This part locates the battery of a mobile robot. Datum: battery centre, on top of the base plate; z up, in mm.

- Battery: 140 (x) × 200 (y) × 85 high, 5 kg, lowered in from above. A separate cover holds it down. Foam pads, 4 thick when free and 110 × 54 in area, go between each side and the tray, squeezed to 3.
- Sideways knocks of 3 g: 150 N, at about z = 35.
- The battery passes through an opening of 151 × 211 in the chassis plate, from z = 59.7 to 64.4. Its cut edge must never touch the cells.
- Base plate: M4 threads at (±79, ±75).
- Posts 15.9 in diameter stand at (±95, ±78).
- Light; 200 a year.

The tray has to locate a 5 kg pack and shield it from a steel edge. One laser-cut aluminium sheet, 1.9 mm thick, does both with four bends, and tumbling takes off the burrs.

Inside it is 146 × 206, which leaves 3 for the foam on every side. The walls rise to 64, so they line the chassis opening almost to its top, with 0.6 of play. A 150 N knock bends the 120 mm side wall with 150 × 35 = 5.3 N m: 73 MPa, against a yield of about 190.

Four ears take the M4 screws. They end at x = 85.5, 1.5 short of the posts. The side walls are only 120 long to leave room for them, and a 4 mm relief slot parts wall from ear so that the bend doesn't tear. The corners stay open and need no welding.

The model, in build123d:

```python
"""Battery tray. Its four lined walls stand in the chassis plate's opening, and keep the pack off that edge. Four ears are screwed to the base plate."""

from build123d import *

SHEET_T = 1.9  # thickness of the tray's sheet
CLEAR = {3: 3.4, 4: 4.5, 5: 5.5}
BOTH = (1, -1)


def quad(x, y):
    return [(x, y), (-x, y), (-x, -y), (x, -y)]


BATTERY_W = 140
BATTERY_L = 200
LINER_ROOM = 3
TRAY_W, TRAY_L, TRAY_H = BATTERY_W + 2 * LINER_ROOM, BATTERY_L + 2 * LINER_ROOM, 64  # width and length inside its walls, and height from its underside
TRAY_SIDE = 120
TRAY_END = 134
TRAY_RELIEF = 4
TRAY_EAR = 85.5
TRAY_SCREWS = quad(79, 75)


def holes(points, d, z=0):
    """Plain holes right through, along z."""
    with Locations(*[(x, y, z) for x, y in points]):
        Hole(d / 2)


def bent(plane, corners, t, radii):
    """The section of a bent sheet: corners of its middle line, thickness, and the inner radius of each bend."""
    with BuildSketch(plane) as section:
        with BuildLine() as middle:
            Polyline(*corners)
            for corner, r in zip(corners[1:-1], radii):
                fillet(middle.vertices().sort_by_distance((*corner, 0))[0], r + t / 2)
        trace(line_width=t)
    return section.sketch


knee, ear_y = 2 * SHEET_T, TRAY_SIDE / 2 + TRAY_RELIEF
with BuildPart() as tray:
    with BuildSketch():
        Rectangle(TRAY_W - knee, TRAY_L - knee)
        with Locations(*[(0, s * TRAY_SCREWS[0][1]) for s in BOTH]):
            RectangleRounded(2 * TRAY_EAR, 2 * (TRAY_SCREWS[0][1] - ear_y), 3)
        with Locations(*quad((TRAY_W - knee) / 2, ear_y - TRAY_RELIEF / 2)):
            SlotOverall(2 * TRAY_RELIEF, TRAY_RELIEF, mode=Mode.SUBTRACT)
    extrude(amount=SHEET_T)
    for plane, inside, length in ((Plane.XZ, TRAY_W, TRAY_SIDE), (Plane.YZ, TRAY_L, TRAY_END)):
        for s in BOTH:
            wall = s * (inside + SHEET_T) / 2
            extrude(bent(plane, [(wall - s * 2 * knee, SHEET_T / 2), (wall, SHEET_T / 2), (wall, TRAY_H)], SHEET_T, [SHEET_T]), amount=length / 2, both=True)
    holes(TRAY_SCREWS, CLEAR[4])

result = tray.part
```
